Each of a servo motor's twelve stator teeth needs an insulator on its rear end that shapes the coil and carries its two terminal pins. Measure radii from the motor's axis and heights from the end of the steel. The tooth is 4.3 mm wide from radius 16.6 to 24.3, with a shoe 6.6 mm wide inside that, whose back slopes 20° toward the bore at both tips, and a bore of radius 15.5 to keep clear. Two round pits, 1.48 mm across and 0.25 deep, lie on its centreline at radii 18.5 and 22.3.

Slot liners 0.25 mm thick stand 1.5 mm out along both flanks, the shoe's back and the slot's floor. The coil, of 0.53 mm wire, builds up 1.9 mm at the shoe and 3.3 mm farther out. Its pins, 0.64 mm square and 6 long, stand 25.2 mm out, 3.2 mm to each side, and pass a 1 mm circuit board 6 mm up. Outside radius 25.4 lies a hoop, notched 2.1 mm wide at the pins. We use 1,200,000 a year.

Wire tension, soldering heat and 1.2 million pieces point to injection moulding in glass-filled, flame-retardant PBT, parted at the face on the steel.

A crown 2.3 mm high carries the wire over the tooth. Its sides are straight for the 1.5 mm that the liners lap, then turn over at 0.8 mm radius, so the turns don't bend over a sharp edge. The inner flange is 4.5 mm high and starts at radius 15.55, just clear of the bore. The outer one is 6 mm high, and the board rests on it.

Above 4 mm the outer flange narrows to a 4.2 mm tongue, which leaves the pins free for the wire to be wrapped round them. Two posts hold the pins in 0.8 mm holes, 2.6 mm deep; the pins' corners bite into the round holes. They then stand 3.4 mm out and pass 0.4 mm through the board. Two studs, 1.42 mm across and 0.23 long, drop into the pits and locate the cap.

The model, in build123d:

```python
"""Rear cap. Two posts carry the coil's pins."""

from math import radians, tan
from build123d import *

MOULD_DRAFT = 0.7
TOOTH_W = 4.3
SLOT_TOP = 16.6
SLOT_FLOOR = 24.3
SHOE_W = 6.6
SHOE_SLOPE = 20
LOCKS_AT, LOCK_D, LOCK_H = (18.5, 22.3), 1.5, 0.25
LINER_OUT = 1.5
CROWN_R = 0.8
CROWN_H = LINER_OUT + CROWN_R
CAP_IN, CAP_IN_H, CAP_OUT, CAP_OUT_W, CAP_H, CAP_PLAY = 15.55, 4.5, 25.3, 9, 6, 0.02
PIN_AT = 25.2
PIN_PITCH = 6.4
PIN_SUNK = 2.6
PIN_SLOT_W = 2.2
PIN_STEP = 4
PIN_POST_D = 2
PIN_HOLE = 0.8
LOW = (Align.CENTER, Align.CENTER, Align.MIN)
HIGH = (Align.CENTER, Align.CENTER, Align.MAX)


def grid(pitch_x, pitch_y, count_x, count_y):
    return [((i - (count_x - 1) / 2) * pitch_x, (j - (count_y - 1) / 2) * pitch_y) for i in range(count_x) for j in range(count_y)]


COIL_PINS = [(PIN_AT, y) for _, y in grid(0, PIN_PITCH, 1, 2)]


def tooth_cap():
    """Lies on the end of a tooth, with the motor's axis at its origin: a crown for the wire between two flanges.
    The liners' ends lap its sides, and two studs sit in the stack's interlocks."""
    flank, top, floor = TOOTH_W / 2 - CAP_PLAY, SLOT_TOP - CAP_PLAY, SLOT_FLOOR + CAP_PLAY
    shoe_back = top - (SHOE_W / 2 - flank) * tan(radians(SHOE_SLOPE))
    with BuildPart() as cap:
        with Locations(((top + floor) / 2, 0)):
            Box(floor - top + 0.6, 2 * flank - CAP_PLAY, CROWN_H, align=LOW)
        fillet(cap.edges().filter_by(Axis.X).group_by(Axis.Z)[-1], CROWN_R)
        with BuildSketch():
            Polygon((0, -SHOE_W / 2), (shoe_back, -SHOE_W / 2), (top, -flank), (top, flank), (shoe_back, SHOE_W / 2), (0, SHOE_W / 2), align=None)
            Circle(CAP_IN, mode=Mode.SUBTRACT)
        extrude(amount=CAP_IN_H, dir=(0, 0, 1), taper=MOULD_DRAFT)
        with BuildSketch():
            with Locations(((floor + CAP_OUT) / 2, 0)):
                Rectangle(CAP_OUT - floor, CAP_OUT_W)
            Circle(CAP_OUT + 0.05, mode=Mode.INTERSECT)
        extrude(amount=CAP_H, taper=MOULD_DRAFT)
        with Locations(*[(x, 0) for x in LOCKS_AT]):
            Cylinder(LOCK_D / 2 - 0.04, LOCK_H - 0.02, align=HIGH)
    return cap.part


with BuildPart() as cap:
    add(tooth_cap())
    with BuildSketch():
        with Locations(*COIL_PINS):
            Circle(PIN_POST_D / 2)
        Rectangle(2 * SLOT_FLOOR + 0.2, CAP_OUT_W, mode=Mode.SUBTRACT)
    extrude(amount=PIN_STEP, taper=MOULD_DRAFT)
    with BuildSketch(Plane.XY.offset(PIN_STEP)):
        with Locations((PIN_AT, 0)):
            Rectangle(2 * PIN_POST_D, 2 * CAP_OUT_W)
            Rectangle(2 * PIN_POST_D, PIN_PITCH - PIN_SLOT_W, mode=Mode.SUBTRACT)
    extrude(amount=CAP_H, mode=Mode.SUBTRACT)
    with Locations(*[(x, y, PIN_STEP) for x, y in COIL_PINS]):
        Hole(PIN_HOLE / 2, PIN_SUNK)

result = cap.part
```
